- Pressure wall round a silicone cartridge on a glue robot; air at 7 bar fills it. The operator takes it off by hand to change the cartridge.
- Datum: the floor on which the cartridge stands.
- Cartridge: 49 mm across, up to 217 mm long. Air must reach its upper end and its sides.
- Base, below: a 53 mm bore up to 3 mm, a female M55 × 1.5 thread from 6 to 16 mm, and a rim at 16 mm. An O-ring 50 × 1.5 mm lies on the floor and is to be squeezed by a fifth. Two 3 mm vents through the base's wall, 6 mm above the floor, must let the air out as the tube is loosened, while the thread still holds.
- Cap, above: a plug 9.5 mm deep. Its upper 5 mm carry a male M52 × 1 thread; below that it is 50.9 mm across. It seals on a second O-ring 50 × 1.5 mm and is never removed.
- 300 a year.

Drawn tube of aluminium 6061-T6, 56 mm outside and 50 mm inside, already has the shape; only its ends are turned. It is light enough for one hand, and black anodising protects it. The bore leaves 0.5 mm round the cartridge for air.

The 3 mm wall carries 0.7 × 25 / 3 = 6 MPa. The thinnest place, 1.35 mm at the upper O-ring groove, carries 0.7 × 26.7 / 1.35 = 14 MPa, far below what the alloy stands.

At the lower end a plain nose, 52.8 mm across, stops 1.2 mm above the floor and presses the O-ring by 20%. The tube's shoulder meets the base's rim at 16 mm, so a strong hand cannot crush the ring. The M55 × 1.5 thread lies between. A quarter turn back lifts the nose by 0.38 mm, more than the ring's squeeze of 0.3 mm, so the air leaves by the base's vents while four turns still hold.

At the upper end the cap lands on a step at 217.5 mm, just above the longest cartridge. The groove under its thread is 53.3 mm across, which again leaves the ring 1.2 mm.

The part in build123d (millimetres):

```python
"""Holder tube. The whole hand unscrews it, and the cartridge stands free. The air surrounds the cartridge, so its wall carries no pressure.

Heights count from 3 mm below the floor on which the cartridge stands."""

from build123d import *

HOLDER_D, HOLDER_BORE, HOLDER_FLOOR, COLLAR_TOP, TUBE_TOP = 56, 50, 3, 19, 230
TUBE_THREAD = 55
CAP_THREAD = 52
HOLDER_CAP_T = 9.5
CAP_THREAD_L = 5
CAP_SPIGOT = 50.9
GLAND_H = 1.2
SEAL_BORE = 53
TUBE_NOSE_TOP = 7
FINE_PITCH = 1
RECESS_L = 3

outside, bore, thread, nose = HOLDER_D / 2, HOLDER_BORE / 2, TUBE_THREAD / 2, SEAL_BORE / 2 - 0.1
foot, relief, seat = HOLDER_FLOOR + GLAND_H, TUBE_TOP - CAP_THREAD_L, TUBE_TOP - HOLDER_CAP_T
groove, core = CAP_SPIGOT / 2 + GLAND_H, (CAP_THREAD - FINE_PITCH) / 2
with BuildPart() as tube:
    with BuildSketch(Plane.XZ):
        Polygon((bore, foot), (nose, foot), (nose, TUBE_NOSE_TOP), (thread, TUBE_NOSE_TOP + 1), (thread, COLLAR_TOP - RECESS_L),
                (nose, COLLAR_TOP - RECESS_L), (nose, COLLAR_TOP), (outside, COLLAR_TOP), (outside, TUBE_TOP - 0.5), (outside - 0.5, TUBE_TOP),
                (CAP_THREAD / 2, TUBE_TOP), (CAP_THREAD / 2, relief), (groove, relief), (groove, relief - RECESS_L),
                (core, relief - RECESS_L), (core, seat), (bore, seat), align=None)
    revolve(axis=Axis.Z)

result = tube.part
```
